Inside a servo motor's pulse coder, this spindle carries a glass disc at 1,500 rpm and near 100 °C. From its driven end, a coupling hub of 10 mm bore covers 0 to 9 mm, with an M4 set screw at 4.5 mm. Two 10 × 22 × 6 mm bearings start at 11.9 and 18.9 mm; their outer rings are fixed and their inner rings must slide on. A 0.5 mm shim and a DIN 471 ring lie before the first bearing, and a 15 N wave spring, 13.6 mm across, has 0.4 mm of room behind the second. The disc, 1.5 mm thick with a 16 mm bore, seats at 28.9 mm. A fixed glass mask stands only 0.15 mm beyond it, so a push from the coupling must never reach the mask. A circuit board at 34.4 mm ends the room. Build 4,000 a year.

With 0.15 mm between two pieces of glass, the disc's face must run true to the bearing seat. Spindle and hub are therefore one piece of 303 stainless, turned from bar, with seat, disc pilot and disc face ground in one holding.

The seat is 9.99 mm, so the inner rings slide. A ring groove at 10.4 mm puts the retaining ring and shim against the first bearing. A 14 mm nose at 25.3 mm presses on the spring. A push from the coupling goes through the ring into that bearing and the disc stays put; a pull only moves it away from the mask.

The 26 mm hub gives the glass a broad seat. Its 15.97 mm pilot leaves 0.03 mm for centring the disc before bonding. Overall length is 31.9 mm, 2.5 mm short of the board. A relief beside the nose clears the wheel, and a shallow flat takes the set screw.

The corner between disc pilot and disc face has an undercut, turned before grinding: 0.2 mm deep into both pilot and face, and reaching 0.5 mm along each. In a plain corner, a wheel with a 0.2 mm corner radius would leave that radius, and with only 0.015 mm of play a side a sharp-edged disc would ride on it, about 0.12 mm off its seat. The undercut's sides slope at 45°, so one tool cuts it in a slanting plunge, and 1 mm of the disc's bore still sits on the pilot.

The model, in CadQuery:

```python
"""Coder shaft. In one piece with the disc's hub. Both inner rings slide on it, and a wave spring under the hub's nose holds it against its circlip, so a push on the coupling cannot bring the disc onto the mask."""

import cadquery as cq

FRONT_L, REAR_L = 57, 88
LEAD_IN = 0.5
LAMINATION_T = 0.5
LAMINATIONS = 288
STACK_L = LAMINATIONS * LAMINATION_T
REAR_AT = FRONT_L + STACK_L
REAR_FACE = REAR_AT + REAR_L
CODER_BEARING_BORE, CODER_BEARING_WIDTH = 10, 6  # 6900
SEAT_PUSH = 0.01
CODER_BORE_RING_T = 1  # DIN 472 22
CODER_SHAFT_RING_GROOVE, CODER_SHAFT_RING_GROOVE_W, CODER_SHAFT_RING_T = 9.6, 1.1, 1  # DIN 471 10
CODER_SHIM = (10, 16, 0.5)
CODER_SPRING_ROOM = 0.4
HOLDER_T = 7
STUB_D = 10
SHAFT_END = 271
FLAT_DEPTH = 0.5
FLAT_L = 8
CODER_AT = REAR_FACE + HOLDER_T
SLIDER_L = 9.6
COUPLING_GAP = 0.5
CODER_RING_AT = 3.5
CODER_SHAFT_AT = SHAFT_END + SLIDER_L + 2 * COUPLING_GAP - CODER_AT
CODER_SPRING_AT = CODER_RING_AT + CODER_BORE_RING_T + CODER_BEARING_WIDTH
HUB_AT = CODER_SPRING_AT + CODER_SPRING_ROOM
HUB_D, HUB_T, HUB_NOSE_D, HUB_NOSE, HUB_L = 26, 3, 14, 0.6, 6.6
DISC_BORE = 16
DISC_PLAY = 0.03
UNDERCUT, UNDERCUT_L = 0.2, 0.5  # depth into the disc's pilot and face, and reach along each; turned before grinding
DISC_AT = HUB_AT + HUB_NOSE + HUB_T


def half_section(points):
    """(radius, z) corners, to be revolved about Z."""
    return cq.Workplane("XZ").polyline(points).close()


CODER_SHAFT_D, CODER_SHAFT_L = CODER_BEARING_BORE - SEAT_PUSH, HUB_AT + HUB_L - CODER_SHAFT_AT
CODER_CLIP_AT = CODER_RING_AT - CODER_BEARING_WIDTH - CODER_SHIM[2] - CODER_SHAFT_RING_T  # the shim is picked so that the wave spring has its room


def coder_shaft_steps(stock=0.0):
    """(radius, z) from the coupling's end to the hub's rim, and from the disc's end to that rim; stock is left on what is ground."""
    seat, pilot, c = CODER_SHAFT_D / 2 + stock, (DISC_BORE - DISC_PLAY) / 2 + stock, LEAD_IN
    nose, face = HUB_AT - CODER_SHAFT_AT, DISC_AT - CODER_SHAFT_AT + stock
    root, floor = pilot - stock - UNDERCUT, face - stock - UNDERCUT  # the undercut keeps the wheel's corner radius from under the disc
    front = [(seat - stock - c, 0), (seat, c + stock), (seat, nose), (HUB_NOSE_D / 2, nose), (HUB_NOSE_D / 2, nose + HUB_NOSE), (HUB_D / 2, nose + HUB_NOSE)]
    back = [(pilot - stock - c, CODER_SHAFT_L), (pilot, CODER_SHAFT_L - c - stock), (pilot, face + UNDERCUT_L), (root, floor + UNDERCUT_L), (root, floor),
            (root + UNDERCUT_L, floor), (pilot + UNDERCUT_L, face), (HUB_D / 2, face)]
    return front, back


CODER_GROOVES = {"circlip": (CODER_SHAFT_RING_GROOVE, CODER_CLIP_AT - CODER_SHAFT_AT, CODER_SHAFT_RING_GROOVE_W),  # diameter, start, width
                 "relief": (CODER_SHAFT_RING_GROOVE, HUB_AT - CODER_SHAFT_AT - CODER_SHAFT_RING_GROOVE_W, CODER_SHAFT_RING_GROOVE_W)}

front, back = coder_shaft_steps()
part = half_section([(0, 0), *front, *back[::-1], (0, CODER_SHAFT_L)]).revolve(360, (0, 0), (0, 1))
for d, start, width in CODER_GROOVES.values():
    part = part.cut(cq.Workplane("XY", origin=(0, 0, start)).circle(HUB_D).circle(d / 2).extrude(width))
part = part.cut(cq.Workplane("XY").box(2 * FLAT_DEPTH, STUB_D, 2 * FLAT_L).translate((STUB_D / 2, 0, 0)))

result = part
```
